This link drives the left rear leg of a toy bee and carries a wing. Yearly need: 100,000.

It joins a 4.9 mm crank journal to a 3.6 mm pin on the leg, 19.7 mm apart. Depths count inward from the face of the leg hub on the journal. Room on the journal is 0 to 3.1 mm, and on the leg's pin -0.5 to 5.7 mm. The link's middle plane lies at 1.2 mm.

The wing is 0.35 mm PET film. A child slides its tab, 9.64 mm wide, in flat from outside. The tab is centred 12.5 mm from the crank pin, its underside 2.85 mm above the line of centres, falling 1 degree toward the leg. Its hole, 3.2 mm wide, ends 1.08 mm inside the middle plane. The film continues from 24 mm on.

Above, an eye 6.4 mm across swings at 11.8 mm radius about the crank pin, down to 45 degrees from the line of centres. A held leg loads the link with 11 N.

Dry running on plastic pins and a springy grip on the film both suit acetal. The bar is 2.0 mm thick and 4.2 mm wide, with bores of 5.0 and 3.7 mm.

At the crank a 0.7 mm spacer fills most of the spare room. At the leg a sleeve 5.9 mm long fills the pin, so the bore's 0.1 mm of play lets the link tilt on it by only 1 degree each way, and the wing shakes little.

A rail on top of the bar holds the film. The tab lies on a bed 5 mm long and under a lip at each end, set 0.1 mm too low, so the film is bowed slightly and cannot rattle. A ramped tooth, 2.8 mm wide and 0.35 mm high, drops into the hole and stops the wing from sliding out. Beyond the leg's eye, a small horn reaches 0.6 mm over the film.

The rail's front end is kept low. At 45 degrees the swinging eye passes it by 0.6 mm.

The slot runs right through along the bores, the way the mould opens, so two mould plates form it without slides. Lips and bed do not overlap, so the steel in the slot is 1 mm thick, and 0.65 mm over the tooth; an overlap would leave it only 0.25 mm.

CAD program (CadQuery, mm):

```python
"""Left wing link: the right one, mirrored.

The crank pin's axis is x = y = 0, and z = 0 is the link's middle plane, 1.2 mm deep by the brief's count.
x runs to the leg's pin, y up to the wing and z outward, so on this link the wing slides in from +z.
"""

import cadquery as cq

GAP = 0.2  # end play of what turns
PIN_PLAY = 0.1  # of the linkage's pins in their bores; the cores are lapped to size after the first shots
LEAD_IN = 0.3
WING_LINK_LENGTH = 19.7
LINK_THICK, LINK_WIDTH, EYE_D, TOP_EYE_D = 2.0, 4.2, 6.8, 6.4
INNER_LINK_Y, OUTER_LINK_Y = 18.4, 21.3  # inner faces of the two layers of links
SLEEVE_D, EYE_RIM = 5.4, 0.5  # a link's upper eye reaches through both layers, and past them by its rim
PIN_D = 4.2
TOP_PIN_D = 3.6
BARB = 0.3
BORE = PIN_D + PIN_PLAY
JOURNAL_D = BORE + 2 * BARB
WING_THICK, WING_SEAT, WING_PITCH = 0.35, 2.85, -1.0
WING_SLOT = (7.6, 17.4)
WING_LIP, WING_BED, WING_PINCH, WING_RELIEF = 1.1, 5.0, 0.1, 0.65  # the tab lies on the bed and under two lips, which pinch it
WING_TOOTH = (2.8, 0.35)
WING_RAIL = [(4.6, 2.0), (19.0, 2.0), (19.0, 4.3), (18.2, 5.1), (12.4, 5.1), (9.6, 4.7), (7.2, 4.4)]  # the outer link's eye passes it by 0.6
WING_HORN = [(21.0, 1.0), (22.6, 0.9), (23.6, 3.1), (24.6, 3.1), (24.6, 3.8), (23.4, 4.4), (21.0, 4.1)]


def bar_z(place, z0, z1, d):
    """A round bar along z, d across."""
    return cq.Workplane("XY", origin=(*place, z0)).circle(d / 2).extrude(z1 - z0)


def wing_place(shape):
    """Moves a shape from the origin to the middle of the wing's slot, at the wing's pitch."""
    return shape.rotate((0, 0, 0), (0, 0, 1), WING_PITCH).translate((sum(WING_SLOT) / 2, WING_SEAT + WING_THICK / 2, 0))


def link_eyes(length):
    """The bores of a link, which the pins' tapered tips find, and the sleeve that takes the upper one through both layers."""
    ends = (-LINK_THICK / 2 - EYE_RIM, LINK_THICK / 2 + OUTER_LINK_Y - INNER_LINK_Y + EYE_RIM)
    bores = [bar_z((0, 0), *ends, JOURNAL_D + PIN_PLAY), bar_z((length, 0), *ends, TOP_PIN_D + PIN_PLAY)]
    return bores, bar_z((length, 0), *ends, SLEEVE_D)


def make_right_wing_link():
    """The wing's tab slides in flat from -z, over the bed and its tooth and under the two lips."""
    start, end = WING_SLOT
    length, face, spacer = end - start, LINK_THICK / 2, OUTER_LINK_Y - INNER_LINK_Y - LINK_THICK - GAP
    bed, lip = -WING_THICK / 2, WING_THICK / 2 - WING_PINCH
    height = WING_THICK + WING_RELIEF
    bores, sleeve = link_eyes(WING_LINK_LENGTH)

    over_bed = (
        cq.Workplane("XY")
        .box(length - 2 * WING_LIP, height, LINK_THICK, centered=(True, False, True))
        .edges("|Z")
        .fillet(0.3)
        .translate((0, bed, 0))
    )
    under_lips = (
        cq.Workplane("XY")
        .pushPoints([(s * (length + WING_BED) / 4, lip - height / 2) for s in (-1, 1)])
        .rect((length - WING_BED) / 2, height)
        .extrude(face, both=True)
    )
    mouth = (
        cq.Workplane("ZY")
        .polyline([(-face, bed - LEAD_IN), (GAP - face / 2, bed), (GAP - face / 2, lip), (-face, lip + LEAD_IN + GAP)])
        .close()
        .extrude(length / 2, both=True)
    )
    tooth = (
        cq.Workplane("ZY")
        .polyline([(-face, bed - LEAD_IN), (face, bed - LEAD_IN), (face, bed + WING_TOOTH[1]), (0, bed + WING_TOOTH[1])])
        .close()
        .extrude(WING_TOOTH[0] / 2, both=True)
    )

    return (
        cq.Workplane("XY")
        .box(WING_LINK_LENGTH, LINK_WIDTH, LINK_THICK, centered=(False, True, True))
        .union(bar_z((0, 0), -face, face, EYE_D))
        .union(bar_z((WING_LINK_LENGTH, 0), -face, face, TOP_EYE_D))
        .union(cq.Workplane("XY").polyline(WING_RAIL).close().extrude(face, both=True))
        .union(cq.Workplane("XY").polyline(WING_HORN).close().extrude(face, both=True))
        .cut(wing_place(over_bed))
        .cut(wing_place(under_lips))
        .cut(wing_place(mouth))
        .union(wing_place(tooth))
        .union(sleeve)
        .union(bar_z((0, 0), face, face + spacer, EYE_D - GAP))
        .cut(bores[0])
        .cut(bores[1])
    )


result = make_right_wing_link().mirror("XY")
```
